A drone's camera pod tilts from level to straight down. You design its upper half; the lower half meets it at z 0. Datum: the tilt axis at mid-width, lens toward -y, mm.

The yoke's cheeks stand at x ±13.3, and their fixed 7 mm stubs reach in to ±11.2. Its bar lies behind at y 14.9, and the body is 14.5 above; both must be cleared through 90 degrees.

Inside sits a servo, x -8.2 to 3.8, y -3.2 to 10.3, 6.2 thick about z 0, which turns the pod against one stub with up to 15 mN m. It must not shift. Its round neck, 6 mm across, runs on along the axis to x -11. The camera's board is 10.8 x 10, from y -4.1 to -3.3, with an 8.4 square holder 3 deep in front and a 7 mm lens to y -9.5. Leads leave at the back, at x 7.5.

Screws of 1.4 mm come from below at (±8.1, -5.8) and reach up to z 3. 50,000 a year.

Splitting the pod on the tilt axis lets it close round the yoke's stubs, and lets each half mould with a straight pull. Mine is PC-ABS with a 1.1 mm wall.

The body is a barrel of 12.4 mm radius with its centre 1.5 mm behind the axis. Its farthest point swings at 13.9 mm, inside both the bar and the body above. The ends stop at x ±13, 0.3 mm from the cheeks. Half-round seats of 7.2 mm run on the stubs.

Any slack at the servo shows as a shaking picture. Two ribs therefore squeeze its case by 0.02 mm, and others stop it at the ends and the back with 0.05 mm of play. Further ribs locate the camera's holder, and the lens looks out through a 7.1 mm hole in a raised bezel.

Ribs alone hold neither surely enough. Mouldings this small vary by some ±0.05 mm, more than the squeeze, so some servos would sit loose. The camera's ribs stand 0.05 mm off its holder, which would let it rock by about a degree, and that shakes the picture too. So a drop of epoxy goes on each rib that lies over the servo or the holder, just before this half closes the pod, and the screws keep all still while it sets. The epoxy is a thick one, which doesn't run on to the stubs. The lower half stays free of it and still comes off, but a dead servo or camera is replaced together with this half.

Two 3.2 mm bosses with 1.1 mm pilot holes take the screws. A notch at the back lets the leads out.

Places that are too thick beside a 1.1 mm wall leave sink marks outside. A solid stop behind the servo would make 3.5 mm of plastic, and one in front of the camera's holder about 3 mm. Each stop is therefore two thin ribs, with the rest cored out from the joint, and a shallow hollow behind the bezel leaves about 1.3 mm round the lens. Pilot holes that end at z 4 would leave the screw bosses solid from there up to the roof, so they run on to z 7, which leaves over 1.3 mm of skin. Ribs of 1 mm at the tip would grow to about 1.2 mm at the roof. All ribs here are at most 0.7 mm there, with 0.5 degrees of draft, which leaves over 0.5 mm at the tip.

Two places stay a little thick: the bosses' own walls, 1.2 mm at the roof, and the bezel's outer edge, some 1.6 mm. A faint sink may show there. A third is thicker: above the pilot holes the roof slopes, and toward the back the bosses are solid for up to some 2.4 mm. A plainer sink may show over them.

The part in CadQuery (millimetres):

```python
"""Upper pod half. side 1 is the upper half, -1 the lower. Between them they hold the servo and the camera, and close round the yoke's stubs."""

import math
import cadquery as cq

DRAFT, PIN_DRAFT = 0.8, 0.6
RIB, RIB_DRAFT = 0.7, 0.5  # thickness at the roof, where more would leave a sink mark outside
SMALL_PILOT = 1.1  # holes for 1.4 mm thread-forming screws
PILOT_END = 7  # the screws end at z 3; the holes run on, so that the bosses aren't solid below the roof
POD_R, POD_HALF, POD_BACK, POD_WALL = 12.4, 13, 1.5, 1.1  # the barrel's centre lies POD_BACK behind the axis
POD_FACE_Y, BEZEL_D, BEZEL_Y, LENS_D = -9.6, 14, -10.1, 7
POD_SCREWS = [(-8.1, -5.8), (8.1, -5.8)]
POD_SLOT_X = 7.5
POD_SLOT_W = 4.2
STUB_D = 7
SERVO_X, SERVO_Y, SERVO_T = (-8.2, 3.8), (-3.2, 10.3), 6.2  # 1.7 g micro servo
SERVO_GRIP, SERVO_END_PLAY = 0.02, 0.05  # ribs squeeze its case, and stop it at both ends
SENSOR_Y, HOLDER, HOLDER_L = -3.3, 8.4, 3


def post(at, d, root, tip, draft=DRAFT):
    """A round boss or core pin, d across at its tip."""
    length = abs(tip - root)
    root_r = d / 2 + length * math.tan(math.radians(draft))
    cone = cq.Solid.makeCone(root_r, d / 2, length, cq.Vector(*at, root), cq.Vector(0, 0, tip - root))
    return cq.Workplane(obj=cone)


def rib(x, y, root, tip, draft=DRAFT):
    """A straight rib or pocket, of these sizes at its tip."""
    growth = 2 * abs(tip - root) * math.tan(math.radians(draft))
    return (
        cq.Workplane("XY", origin=(sum(x) / 2, sum(y) / 2, root))
        .rect(x[1] - x[0] + growth, y[1] - y[0] + growth)
        .extrude(tip - root, taper=draft)
    )


def thin_rib(x, y, root, tip, way=0):
    """A rib that is RIB thick at the top of the roof. x is its middle or, with way, the face from which it stands that way; x and y are true at its tip."""
    thick = RIB - 2 * (POD_R - POD_WALL - tip) * math.tan(math.radians(RIB_DRAFT))
    return rib(about(x + way * thick / 2, thick), y, root, tip, RIB_DRAFT)


def about(middle, size):
    return middle - size / 2, middle + size / 2


def pilot(at, mouth, depth, d):
    """A cored hole for a thread-forming screw, with its lead-in."""
    tip_d = d - 2 * (depth - 2) * math.tan(math.radians(PIN_DRAFT))
    core = post(at, tip_d, mouth - 1, mouth + depth, PIN_DRAFT)
    return core.union(post(at, d, mouth - 0.05, mouth + 0.25, 45))


def pod_form(wall=0):
    """The barrel, crowned, with rounded ends and a flat face."""
    r, half = POD_R - wall, POD_HALF - wall
    profile = (
        cq.Sketch()
        .arc((0.7 - half, r - 1.1), (0, r), (half - 0.7, r - 1.1))
        .segment((half, 0))
        .segment((-half, 0))
        .close()
        .assemble()
        .vertices(">Y")
        .fillet(3.6 - wall)
    )
    face_y = POD_FACE_Y + wall
    front = (
        cq.Workplane("YZ")
        .polyline([(face_y, 0), (face_y + 0.5, 14), (-14, 14), (-14, -14), (face_y + 0.5, -14)])
        .close()
        .extrude(40, both=True)
    )
    return (
        cq.Workplane("XY", origin=(0, POD_BACK, 0))
        .placeSketch(profile)
        .revolve(360, (0, 0, 0), (1, 0, 0))
        .cut(front)
    )


def about_lens(profile):
    """A profile, drawn as (radius, y), turned about the lens's axis."""
    return cq.Workplane("XY").polyline(profile).close().revolve(360, (0, 0, 0), (0, 1, 0))


def bezel():
    return about_lens([(0, -7), (BEZEL_D / 2 + 0.5, -7), (BEZEL_D / 2 - 0.2, BEZEL_Y + 0.1), (0, BEZEL_Y - 0.3)])


far, holder_y = 14, SENSOR_Y - 0.8 - HOLDER_L

hollow_r, hollow_y = BEZEL_D / 2 - 1.5, POD_FACE_Y + 0.8  # behind the bezel, which would be too thick without it
room = pod_form(POD_WALL).union(about_lens([(0, -8), (hollow_r, -8), (hollow_r, hollow_y), (0, hollow_y)]))
for at in POD_SCREWS:
    room = room.cut(post(at, 3.2, far, -1))
for x in (-2.5, 2.5):
    room = room.cut(thin_rib(x, (-12, holder_y - 0.05), far, 3))  # stop the camera's holder, clear of the lens
    room = room.cut(thin_rib(x, (-12, SENSOR_Y - 1.1), far, HOLDER / 2 + 0.05))  # epoxy on these fixes the camera
for x in (SERVO_X[0] + 2, SERVO_X[1] - 2):
    room = room.cut(thin_rib(x, (-1.5, 14), far, SERVO_T / 2 - SERVO_GRIP))  # and on these the servo
    room = room.cut(thin_rib(x, (SERVO_Y[1] + SERVO_END_PLAY, 14), far, 0.5))  # stop the servo's back
for x, way in zip(SERVO_X, (-1, 1)):
    room = room.cut(thin_rib(x + way * SERVO_END_PLAY, (4.5, 14), far, 1, way))

half = (
    pod_form()
    .union(bezel())
    .intersect(cq.Workplane("XY").box(60, 60, 30, centered=(True, True, False)))
    .cut(room)
    .cut(cq.Workplane("YZ").circle(STUB_D / 2 + 0.1).extrude(20, both=True))
    .cut(
        about_lens(
            [
                (0, -6.5),
                (LENS_D / 2 + 0.05, -6.5),
                (LENS_D / 2 + 0.05, BEZEL_Y + 0.7),
                (LENS_D / 2 + 2.5, BEZEL_Y - 0.8),
                (0, BEZEL_Y - 0.8),
            ]
        )
    )
)
for at in POD_SCREWS:
    half = half.cut(pilot(at, 0, PILOT_END, SMALL_PILOT))
slot = about(POD_SLOT_X, POD_SLOT_W)  # the leads stay still while the pod tilts
half = half.cut(rib(slot, (8, 16), -1, 4.4))

result = half
```
